Cross member in the base of a large printer. Three of them, side by side, carry the heated bed.

- Datum: middle of the top face; x across the machine.
- It fits between side members that stand 1720 mm apart and are 120 mm high. Its top is level with theirs, under a 2 mm floor sheet.
- Three M12 jack posts for the bed come down at x 0 and ±540. They screw into a steel bar, 30 x 10 x 1140 mm, welded inside against the underside of this part's top, and a nut on each post locks it down on the floor sheet.
- Frame rails cross above at x ±650 and ±810. On two of the three members they are held by M8 screws from above.
- Lifting slings pass through crosswise at x 0 and ±730 and need 40 mm openings.
- Print load 1500 N; at worst all of it stands on the post at x 0.
- Dry workshop; 360 a year.

This is a beam across 1720 mm that must also house a threaded bar, so it has to be hollow. S235 tube, 60 x 120 x 4 mm, is as high as the side members and leaves 52 mm inside for the 30 mm bar. It is sawn square.

With 1500 N at the middle the moment is 1500 x 1720 / 4 = 645 N m. The section there has lost a post hole and two sling holes and keeps about 35 cm³, so it sees some 18 MPa. Sag is about 0.3 mm with the ends taken as free to turn; the welds reduce it.

- **Post holes:** 13 mm, so the M12 posts pass freely and only the bar carries thread.
- **Sling holes:** 40 mm, at half height, where bending stress is lowest.
- **Rail screws:** four M8 threads in the top wall, as no nut can be held inside. The third bearer has them too, unused, so that one pattern serves all three.

It is welded in and powder coated with the base.

The threaded bar can't be welded in from the tube's ends: its own ends lie 290 mm inside them, too deep for a torch in an opening 52 mm wide. So the top wall has two 12 mm holes, at x ±270, midway between the post holes. Screws in the post holes draw the bar up, it is plug welded through the two holes, and the welds are ground flush for the floor sheet.

The model, in FreeCAD:

```python
"""Base bearer. The origin is the middle of its underside, so the brief's datum lies at z = 120."""

import FreeCAD as App
import Part
from FreeCAD import Vector

Y, Z = Vector(0, 1, 0), Vector(0, 0, 1)
SIDES = (-1, 1)
WIDTH = 1840
HALF_W = WIDTH / 2
TUBE_W, TUBE_H, TUBE_WALL, TUBE_R = 60, 120, 4, 6
SLING_X, SLING_HOLE = 730, 40
GRID = 40
FRAME_X = 810
DECK_IN = 630
DECK_RAIL_X = DECK_IN + GRID / 2
BED_POST_X = 540
JACK_THREAD = 12
JACK_HOLE = JACK_THREAD + 1
PLUG_X, PLUG_HOLE = BED_POST_X / 2, 12


def rounded_bar(length, w, h, radius):
    """A bar along X, centred on the origin, with its long edges rounded."""
    bar = Part.makeBox(length, w, h, Vector(-length / 2, -w / 2, -h / 2))
    return bar.makeFillet(radius, [e for e in bar.Edges if e.BoundBox.XLength > length / 2])


def box_section(length, w, h, wall, radius):
    outer = rounded_bar(length, w, h, radius)
    return outer.cut(rounded_bar(length, w - 2 * wall, h - 2 * wall, radius - wall))


def drill(shape, points, way, d, depth):
    """Holes that start at the points. A tapped hole is drawn at its thread's major diameter."""
    return shape.cut([Part.makeCylinder(d / 2, depth, Vector(*p), way) for p in points])


ANCHOR_XS = [s * x for s in SIDES for x in (FRAME_X, DECK_RAIL_X)]
BED_POST_XS = (-BED_POST_X, 0, BED_POST_X)
hole = JACK_HOLE

p = box_section(2 * (HALF_W - TUBE_W), TUBE_W, TUBE_H, TUBE_WALL, TUBE_R).translated(Vector(0, 0, TUBE_H / 2))
p = drill(p, [(x, 0, TUBE_H) for x in ANCHOR_XS], -Z, 8, TUBE_WALL)
p = drill(p, [(x, 0, TUBE_H) for x in BED_POST_XS], -Z, hole, TUBE_WALL)
p = drill(p, [(s * PLUG_X, 0, TUBE_H) for s in SIDES], -Z, PLUG_HOLE, TUBE_WALL)  # for the threaded bar's plug welds
p = drill(p, [(x, -TUBE_W / 2, TUBE_H / 2) for x in (-SLING_X, 0, SLING_X)], Y, SLING_HOLE, TUBE_W)  # for slings

result = p
Part.show(result)
```
